A drone's arm is a carbon tube, 18 mm outside and 16 mm inside, clamped at both ends. Design the end piece that stops the clamps from crushing it. The tube itself may not be drilled. The datum is the tube's end face.

- Hub end: two 18 mm clamps, each 7 mm wide, are centred 4 mm beyond the tube's end and 33.5 mm inside it. Each squeezes with 2 kN. A fixed, upright 2 mm pin, 4 mm beyond the end, reaches 2 mm in from the 18 mm surface. It must set the arm's angle and stop it as it slides in.
- Motor end: the mount grips from 30 mm inside the tube to 5.5 mm beyond it. Two opposed pegs, 2.2 mm thick and 1.8 mm long, stand upright 4 mm beyond the end.

Motor leads with a plug 12 × 5.3 mm must pass through. We want one piece for both ends: 1,200 a year.

A 12 × 5.3 mm outline is 13.1 mm across its corners, so the bore is 14 mm. The spigot is 15.75 mm outside, which leaves 0.125 mm all round for epoxy and a wall of 0.875 mm.

Under the clamp that sits on the tube the squeeze is 2,000 / (18 × 7) = 16 MPa. The bare 1 mm tube would see a hoop stress of about 143 MPa; with the liner it is about 76 MPa. The spigot is 42 mm long, 5 mm past the far clamp's edge.

Outside the tube, a head 18 mm across and 9 mm long gives the end clamp a full seat. It carries the locating features: a 2.2 mm slot, open at the end, which runs onto the pin and stops there, and a 2.5 mm cross hole for the pegs. They lie a quarter turn apart, so one piece serves both ends. An arm's two pieces are glued in a quarter turn from each other, so that the slot is upright at the hub and the cross hole at the motor.

It is turned from 18 mm aluminium tube, then slotted and drilled. The rims at both ends of the bore are bevelled so that they do not cut the leads. The slot and the cross hole break into the bore, and the leads can rub there too. Sharp edges would chafe them, so a deburring blade bevels these edges by at least 0.2 mm. The bevels reach 0.2 mm out from the bore: the pegs end there and lose no hold, and the pin keeps 1.8 of its 2 mm. The slot's mouth is flared, which blunts its corners in the rim's bevel and leads it onto the pin.

CAD program (CadQuery, mm):

```python
"""Boom stiffener. Bonded into each end of a boom, head above z = 0. It takes the pin and pegs, so the tube is not drilled, and guards the leads from the tube's edge."""

import cadquery as cq

EDGE = 0.3  # lead-in chamfer
BOND_GAP = 0.25  # on the diameter of a spigot in a tube; epoxy fills it
PIN_D = 2
PIN_SLOT = 2.2
BOOM_D, BOOM_WALL = 18, 1
STIFFENER_L, STIFFENER_HEAD, STIFFENER_BORE = 42, 9, 14  # it backs both hub clamps, or the whole mount
STIFFENER_D = BOOM_D - 2 * BOOM_WALL - BOND_GAP
PEG_HOLE_D = 2.5
PEG_Z = 4
BREAK = 0.2  # bevel where the slot and the cross hole meet the bore, so that they do not chafe the leads
UP = (True, True, False)


def turned(*outline):
    """A round piece: the half section (radius, z), revolved about z."""
    return cq.Workplane("XZ").polyline(outline).close().revolve(360, (0, 0, 0), (0, 1, 0))


bore, seat, head = STIFFENER_BORE / 2, STIFFENER_D / 2, BOOM_D / 2
stiffener = turned((bore + EDGE, -STIFFENER_L), (seat - EDGE, -STIFFENER_L), (seat, EDGE - STIFFENER_L), (seat, 0), (head, 0), (head, STIFFENER_HEAD - 0.5), (head - 0.5, STIFFENER_HEAD),
                   (bore + 0.5, STIFFENER_HEAD), (bore, STIFFENER_HEAD - 0.5), (bore, EDGE - STIFFENER_L))

slot = cq.Workplane(origin=(0, 0, PEG_Z - PIN_D / 2)).box(PIN_SLOT, 2 * BOOM_D, STIFFENER_HEAD, centered=UP)  # upright at the hub end
cross_hole = cq.Workplane("YZ", origin=(0, 0, PEG_Z)).circle(PEG_HOLE_D / 2).extrude(BOOM_D, both=True)  # upright at the motor end
flare = (
    cq.Workplane()
    .box(PIN_SLOT, 2 * BOOM_D, PIN_SLOT)
    .rotate((0, 0, 0), (0, 1, 0), 45)
    .translate((0, 0, STIFFENER_HEAD))
)  # flares the slot's mouth
stiffener = stiffener.cut(slot).cut(cross_hole).cut(flare)

# 45 degree bevels, widening into the bore
slot_bevel = (
    cq.Workplane()
    .wedge(PIN_SLOT + 1, 1, STIFFENER_HEAD, 1, 1, PIN_SLOT, STIFFENER_HEAD, centered=UP)
    .translate((0, bore + BREAK, PEG_Z - PIN_D / 2 - 0.5))
)  # the slot's walls and floor
hole_bevel = cq.Workplane(
    obj=cq.Solid.makeCone(
        PEG_HOLE_D / 2 + 0.5, PEG_HOLE_D / 2 - 0.5, 1,
        pnt=cq.Vector(bore + BREAK - 0.5, 0, PEG_Z), dir=cq.Vector(1, 0, 0),
    )
)  # the cross hole
for side in (0, 180):
    for bevel in (slot_bevel, hole_bevel):
        stiffener = stiffener.cut(bevel.rotate((0, 0, 0), (0, 0, 1), side))

result = stiffener
```
